To report a vehicle wheel's steering angle, a sensor shaft must turn four times for each turn round a fixed gear. That gear has 88 teeth of module 3, 20° pressure angle and +1/3 profile shift, and its axis is 166 mm away.

Heights are from the top of the shaft's upper bearing, whose inner ring is 12 × 18.4 mm. The gear's teeth stand between 15 and 31 mm. A steel plate with a 25 mm hole surrounds the shaft up to 9 mm. The shaft is 11.96 mm thick with a 4 mm key, ends at 22 mm, and has an M6 thread for a clamping screw and washer. Only the sensor's drag loads the teeth, but their play counts as angle error. Grease and dust are present; 400 a year.

A quarter of 88 is 22 teeth, unshifted, 72 mm over the tips. With hardly any load the face can be narrow: 8 mm, from 16 to 24 mm up, fully within the fixed gear's width. The teeth are thinned by 0.15 mm, so that they never bind.

Below them a 23 mm hub reaches down through the plate's 25 mm hole, with 1 mm of air all round. Its last 2 mm are turned to 18.4 mm, so it rests on the bearing's inner ring alone and doesn't rub the outer one. The top stands 2 mm above the shaft's end, which lets screw and washer clamp the pinion down onto that ring.

The blank is turned from C45 with a 12 mm bore, then hobbed, and a 4 mm keyway is cut. The teeth are induction-hardened, because wear would turn into angle error.

The model, in FreeCAD:

```python
"""Feedback pinion. Its z is measured from the floor: the top of the shaft's upper bearing, the brief's zero, lies at z = 269."""

import math
import FreeCAD as App
import Part
from FreeCAD import Vector


class Round:
    def __init__(self, start, outside, inside=(), edge=0.5, bore_edge=None):
        self.start, self.outside, self.inside = start, outside, inside
        self.edge, self.bore_edge = edge, bore_edge


class Gear:
    def __init__(self, module, teeth, shift, backlash, start, end):
        self.module, self.teeth, self.shift = module, teeth, shift
        self.backlash, self.start, self.end = backlash, start, end


class Key:
    """DIN 6885 A: square section, depth in the hub"""
    def __init__(self, width, keyway):
        self.width, self.keyway = width, keyway


PRESSURE_ANGLE = 20


def polar(radius, angle):
    return Vector(radius * math.cos(math.radians(angle)), radius * math.sin(math.radians(angle)), 0)


PLATE_Z = 266
BALL_6201_BORE = 12
SMALL_KEY = Key(4, 1.8)


def tip(gear):
    return gear.module * (gear.teeth + 2 + 2 * gear.shift)


FEEDBACK_TEETH = Gear(3, 22, 0, 0.15, 285, 293)
UNIT_PILOT_TOP = PLATE_Z + 3
FEEDBACK_PINION = Round(UNIT_PILOT_TOP, [(18.4, UNIT_PILOT_TOP + 2), (23, FEEDBACK_TEETH.start), (tip(FEEDBACK_TEETH), FEEDBACK_TEETH.end)], [(BALL_6201_BORE, FEEDBACK_TEETH.end)], 0.8, 0.5)


def corners(body):
    """The half section of a stepped round body as (radius, z), with its outer edges chamfered."""
    def side(steps):
        starts = [body.start, *(z for _, z in steps)]
        return [(d / 2, z) for (d, end), start in zip(steps, starts) for z in (start, end)]

    outside = side(body.outside)
    loop = outside + side(body.inside or [(0, body.outside[-1][1])])[::-1]
    points = []
    for a, b, c in zip(loop[-1:] + loop, loop, loop[1:] + loop[:1]):
        before, after = math.dist(a, b), math.dist(b, c)
        size = min(body.edge if b in outside else body.bore_edge or body.edge, 0.45 * before, 0.45 * after)
        if b[0] and size >= 0.2 and (b[0] - a[0]) * (c[1] - b[1]) > (b[1] - a[1]) * (c[0] - b[0]):
            points += [tuple(q + (p - q) * size / length for p, q in zip(other, b)) for other, length in ((a, before), (c, after))]
        elif before:
            points.append(b)
    return points


def half_section(body):
    """A face to revolve about z, from a Round."""
    points = [Vector(r, 0, z) for r, z in corners(body)]
    return Part.Face(Part.makePolygon(points + points[:1]))


def flank(gear, inner, outer, count=5):
    """(radius, half the tooth's angle) along an involute flank."""
    alpha = math.radians(PRESSURE_ANGLE)
    pitch_r = gear.module * gear.teeth / 2
    base = pitch_r * math.cos(alpha)
    half = (gear.module * (math.pi / 2 + 2 * gear.shift * math.tan(alpha)) - gear.backlash) / (2 * pitch_r) + math.tan(alpha) - alpha
    first, last = (math.sqrt(max(r * r / base ** 2 - 1, 0)) for r in (inner, outer))
    rolls = [first + (last - first) * k / (count - 1) for k in range(count)]
    return [(base * math.hypot(1, roll), math.degrees(half - roll + math.atan(roll))) for roll in rolls]


def spline(points):
    curve = Part.BSplineCurve()
    curve.interpolate(points)
    return curve.toShape()


def tooth_gaps(gear):
    """All that lies outside a gear's teeth, at its lower face. A tooth stands on +x."""
    root, beyond, step = tip(gear) / 2 - 2.25 * gear.module, tip(gear) / 2 + 0.05 * gear.module, 360 / gear.teeth
    line = flank(gear, root, beyond)
    rise, fall = [polar(r, -a) for r, a in line], [polar(r, a) for r, a in line[::-1]]
    feet = [polar(root, a) for a in (line[0][1], step - line[0][1])] if line[0][0] > root + 0.01 else []
    tooth = [
        spline(rise),
        Part.makeLine(rise[-1], fall[0]),
        spline(fall),
        *Part.makePolygon([fall[-1], *feet, polar(line[0][0], step - line[0][1])]).Edges,
    ]
    teeth = Part.Wire([edge.rotated(Vector(0, 0, 0), Vector(0, 0, 1), step * k) for k in range(gear.teeth) for edge in tooth])
    disc = Part.Face(Part.Wire(Part.makeCircle(beyond + gear.module)))
    return disc.cut(Part.Face(teeth)).translated(Vector(0, 0, gear.start))


def keyway(key, bore, start, end):
    """A hub's keyway on +x."""
    return Part.makeBox(bore / 2 + key.keyway, key.width, end - start, Vector(0, -key.width / 2, start))


blank = FEEDBACK_PINION
teeth = FEEDBACK_TEETH
key = SMALL_KEY

gear = half_section(blank).revolve(Vector(0, 0, 0), Vector(0, 0, 1), 360)
# The seams of the rim and the bore go where a tooth gap and the keyway remove them
gear.rotate(Vector(0, 0, 0), Vector(0, 0, 1), 180 / teeth.teeth)
gear = gear.cut(tooth_gaps(teeth).extrude(Vector(0, 0, teeth.end - teeth.start)))
gear = gear.cut(keyway(key, blank.inside[0][0], blank.start, blank.inside[0][1]))

result = gear.removeSplitter()
Part.show(result)
```
